Close the outer side of a robot's wheel fork, where a servo drive and cables sit, against mud and hands. Measure x outward from the wheel's middle, y forward from the fork's back, z from the ground. Two 2.5 mm steel plates bound the space: one at y = 0, the other with its outside at y = 245, sloping back below z = 435 to y = 162 at z = 150. Their edges run from (x 165, z 150) up to (165, 738), (110, 770) and the middle, where a second cover meets yours. An inner wall ends at x = 113. Five M5 posts end at x = 163, at (y, z) 22, 700; 223, 590; 22, 420; 205, 420; 20, 174. A 22 mm stop button belongs at 202, 665, and a brake-release screw at 95, 186 needs a key. Twelve a year.

One sheet can wrap the sole, side, shoulder and half the roof, so these faces meet without gaps. I use 2 mm aluminium, laser-cut and folded three times, with its outer face on the plates' edges at x = 165. The inside then lands exactly on the posts.

The sheet is 238 mm wide between plates 240 mm apart, so it comes off freely after coating. Its front follows the sloping plate, but runs square for the lowest 6 mm so that the sole's bend keeps its full width. The roof stops 4 mm short of the middle, which leaves an 8 mm seam with its neighbour.

Five 5.5 mm holes take the M5 screws. A 22.3 mm hole holds the stop button, and a 6.6 mm hole lets the key reach the brake release with the cover on. Edges are brushed, as hands meet them, before powder coating.

The model, in FreeCAD:

```python
"""Right outer cover. x runs from the wheel's middle and z from the ground, but the fork's back stands at y = 570."""

import math
import FreeCAD as App
import Part
from FreeCAD import Vector

X = Vector(1, 0, 0)
Y = Vector(0, 1, 0)
CLEAR = {3: 3.4, 4: 4.5, 5: 5.5, 6: 6.6, 8: 9, 10: 11}
EDGE_BREAK = 0.3  # on cut edges that a hand meets
FORK_W, FORK_BACK, FORK_FRONT, FORK_TOE = 330, 570, 815, 732
FORK_TOP = 770
FORK_SHOULDER = (110, 738)
FORK_KNEE = 435
FORK_FOOT = 150
FORK_SKIN, FORK_SEAM, FORK_GAP, CHEEK_T, COVER_T = 2.5, 8, 216, 5, 2
AXLE_Y = 665
DRIVE_D = 450
COVER_POSTS = [(592, 700), (793, 590), (592, 420), (775, 420), (590, 174)]
STOP_AT = (772, 665)
RELEASE_R = 39


def bore(d, y, z):
    """A cutter through the cover's side."""
    return Part.makeCylinder(d / 2, COVER_T + 2, Vector(FORK_W / 2 + 1, y, z), -X)


def folded(points, t, y, width):
    """Bent sheet, seen along its bends: one face follows the points, the metal lies to their left."""
    line = [Vector(px, y - width / 2, pz) for px, pz in points]
    normals = [(-Y).cross(b - a).normalize() for a, b in zip(line, line[1:])]
    pairs = list(zip([normals[0], *normals], [*normals, normals[-1]]))
    other = [p + (a + b) * (t / (1 + a.dot(b))) for p, (a, b) in zip(line, pairs)]
    section = Part.Face(Part.makePolygon([*line, *other[::-1], line[0]]))
    sheet = section.extrude(Y * width)
    for corners, radius in ((other[1:-1], t), (line[1:-1], 2 * t)):
        middles = [p + Y * (width / 2) for p in corners]
        bends = [e for e in sheet.Edges if any(e.CenterOfMass.isEqual(m, 0.01) for m in middles)]
        sheet = sheet.makeFillet(radius, bends)
    return sheet


def leg_side(inset, top, heel):
    """The fork's outline from the side, inside its back and front plates; the toe rises square by heel."""
    slope = (FORK_FRONT - FORK_TOE) / (FORK_KNEE - FORK_FOOT)
    toe, knee = FORK_TOE - inset * math.hypot(1, slope), FORK_KNEE + inset * math.tan(math.atan(slope) / 2)
    return [(FORK_BACK + inset, FORK_FOOT), (toe, FORK_FOOT), (toe, FORK_FOOT + heel),
            (FORK_FRONT - inset - 2 * slope, knee - 2), (FORK_FRONT - inset, knee + 2),
            (FORK_FRONT - inset, top), (FORK_BACK + inset, top)]


def break_edges(sheet, size):
    """Chamfers the outline of a sheet piece on both its skins."""
    # The cut faces are the back, the front and the two ends of the bent strip
    rim = [f for f in sheet.Faces
           if abs(f.normalAt(0, 0).y) > 0.1
           or (f.BoundBox.XLength < 0.1 and f.BoundBox.XMax < FORK_W / 2 - 10)]
    edges = [e for f in rim for e in f.Edges]
    # An edge that two cut faces share runs across the sheet's thickness and stays sharp
    outline = [e for e in edges if sum(e.isSame(o) for o in edges) == 1]
    return sheet.makeChamfer(size, outline)


# An outer cover is half of the roof, one shoulder, the side and the sole of a leg
sole = [(FORK_GAP / 2 + CHEEK_T + 1, FORK_FOOT + 2), (FORK_W / 2, FORK_FOOT + 2)]
roof = [(FORK_W / 2, FORK_SHOULDER[1]), (FORK_SHOULDER[0], FORK_TOP), (FORK_SEAM / 2, FORK_TOP)]
cover = folded(sole + roof, COVER_T, (FORK_BACK + FORK_FRONT) / 2, 300)

side = [Vector(0, y, z) for y, z in leg_side(FORK_SKIN + 1, FORK_TOP + 1, 8)]
cover = cover.common(Part.Face(Part.makePolygon(side + side[:1])).extrude(X * FORK_W))
cover = break_edges(cover, EDGE_BREAK)

holes = [bore(CLEAR[5], y, z) for y, z in COVER_POSTS]
holes.append(bore(22.3, *STOP_AT))  # IEC 60947-5-1 panel hole
holes.append(bore(CLEAR[6], AXLE_Y, DRIVE_D / 2 - RELEASE_R))  # for the key of the brake's release screw

result = cover.cut(holes)
Part.show(result)
```
